- The peg winds up and holds one finger line of a prosthetic hand. The wearer resets it with one hand, without tools.
- It crosses two walls. Datum: the near wall's outer face, measured inward.
- Near wall, 0 to 5.5 mm: a socket 4.2 mm deep with eight tooth spaces, 6.7 mm across the roots and 8.3 mm across the tips, then a 6.3 mm bore.
- Far wall, 35.5 to 41 mm: a 5.2 mm bore. An O-ring 4 × 2 sits at 38.6 mm in a groove of 7.7 mm diameter.
- The line is 0.6 mm nylon. It leaves sideways between 9 and 21 mm with up to 65 N.
- Room: 7 mm radius and 20 mm length outside the near wall; 15 mm beyond the far wall.
- 150 a year.

The peg must hold 65 N at a radius of 3.2 mm, or 0.21 N m, yet turn by hand. Eight teeth, 4.2 mm long, fill the socket with 0.25 mm of play. Drawn out by 5 mm, they are free.

Pull at mid-span bends the shaft with 65 × 32 / 4 = 520 N mm. At 5.6 mm diameter that is 30 MPa. So the peg is printed in PLA, solid and lying, with the layers along the shaft. The 1 mm line hole is drilled 12.5 mm in, nearer the head than mid-span, where bending is lower.

At the O-ring a waist of 4.3 mm squeezes the cord by 15%. The 4.9 mm journal on either side squeezes it by 30%, so the ring resists leaving the waist and keeps the peg home. Beyond the far wall the shaft tapers to 4.1 mm, which helps it find the bore and ring.

The head is a flat six-sided paddle, about 12 mm wide and 6.8 mm thick, for finger and thumb.

The model, in build123d:

```python
"""Peg.

Origin under the head, 3.5 mm outside the near wall's outer face; Z runs inward along the shaft. The rails are the two walls.
"""

import functools
from build123d import *

RAIL_IN = 15
RAIL_OUT = 20.5
PEG_LENGTH, PEG_HEAD, PEG_D, PEG_TIP_D = 65, (12, 6.8, 9), 6.2, 4.1
PEG_SHOULDER, PEG_LINE_HOLE, PEG_LINE_AT = 24, 1, 16  # from under the head to midway between the rails; the line hole lies nearer the head, where the peg bends less
PEG_TEETH = 8
TOOTH_H = 0.8
TEETH_L = 4.2
PEG_SHANK_D, PEG_JOURNAL_D, PEG_WAIST_D, WAIST_L, WAIST_FLANK = 6, 4.9, 4.3, 1, 0.8
FAR_LAND = 1.8
RING_GROOVE_W = 2.6


def rod(start, end, d):
    way = Vector(end) - Vector(start)
    return Solid.make_cylinder(d / 2, way.length, Plane(start, z_dir=way))


def cross_rod(x, z, length, d):
    """A rod along Y, centred on the middle plane."""
    return rod((x, -length / 2, z), (x, length / 2, z), d)


TEETH_AT, FAR_RAIL = PEG_SHOULDER - RAIL_OUT, (PEG_SHOULDER + RAIL_IN, PEG_SHOULDER + RAIL_OUT)
TEETH_END, RING_AT = TEETH_AT + TEETH_L, FAR_RAIL[0] + FAR_LAND + RING_GROOVE_W / 2
PEG_SHAFT = [(0, PEG_D), (TEETH_END, PEG_D), (TEETH_END, PEG_SHANK_D), (PEG_SHOULDER, PEG_SHANK_D - 0.4), (FAR_RAIL[0] - 1, PEG_JOURNAL_D),  # z under the head, diameter
             (RING_AT - WAIST_L / 2 - WAIST_FLANK, PEG_JOURNAL_D), (RING_AT - WAIST_L / 2, PEG_WAIST_D), (RING_AT + WAIST_L / 2, PEG_WAIST_D),
             (RING_AT + WAIST_L / 2 + WAIST_FLANK, PEG_JOURNAL_D), (FAR_RAIL[1] + 1, PEG_JOURNAL_D), (PEG_LENGTH - PEG_HEAD[2], PEG_TIP_D)]


def teeth(play, start, length):
    """The ring of teeth on a peg, or with play its socket in the rail."""
    pitch, root = 360 / PEG_TEETH, PEG_D / 2 + play
    flanks = ((-0.08, root + 0.02), (0.08, root + 0.02), (0.4, root + TOOTH_H), (0.6, root + TOOTH_H))  # share of the pitch, radius
    corners = [Vector(r, 0, start).rotate(Axis.Z, (k + share) * pitch) for k in range(PEG_TEETH) for share, r in flanks]
    return Solid.extrude(Face(Wire.make_polygon(corners)), (0, 0, length))


@functools.cache
def make_peg():
    wide, thick, long = PEG_HEAD
    with BuildPart() as peg:
        with BuildSketch() as paddle:
            Polygon((wide / 2 + 0.6, 0), (wide / 2 - 2.6, thick / 2), (2.6 - wide / 2, thick / 2), (-wide / 2 - 0.6, 0), (2.6 - wide / 2, -thick / 2), (wide / 2 - 2.6, -thick / 2), align=None)
            fillet(paddle.vertices(), 2)
        extrude(amount=-long)
        chamfer(peg.faces().filter_by(Plane.XY).edges(), 0.6)
        with BuildSketch(Plane.XZ):
            Polygon((0, 0), *((d / 2, z) for z, d in PEG_SHAFT), (0, PEG_LENGTH - long), align=None)
        revolve(axis=Axis.Z)
        fillet(peg.faces().sort_by(Axis.Z)[-1].edges(), 1.4)
        add(teeth(0, TEETH_AT, TEETH_L))
        add(cross_rod(0, PEG_LINE_AT, 2 * PEG_D, PEG_LINE_HOLE), mode=Mode.SUBTRACT)  # for the tendon's knot
    return peg.part


result = make_peg()
```
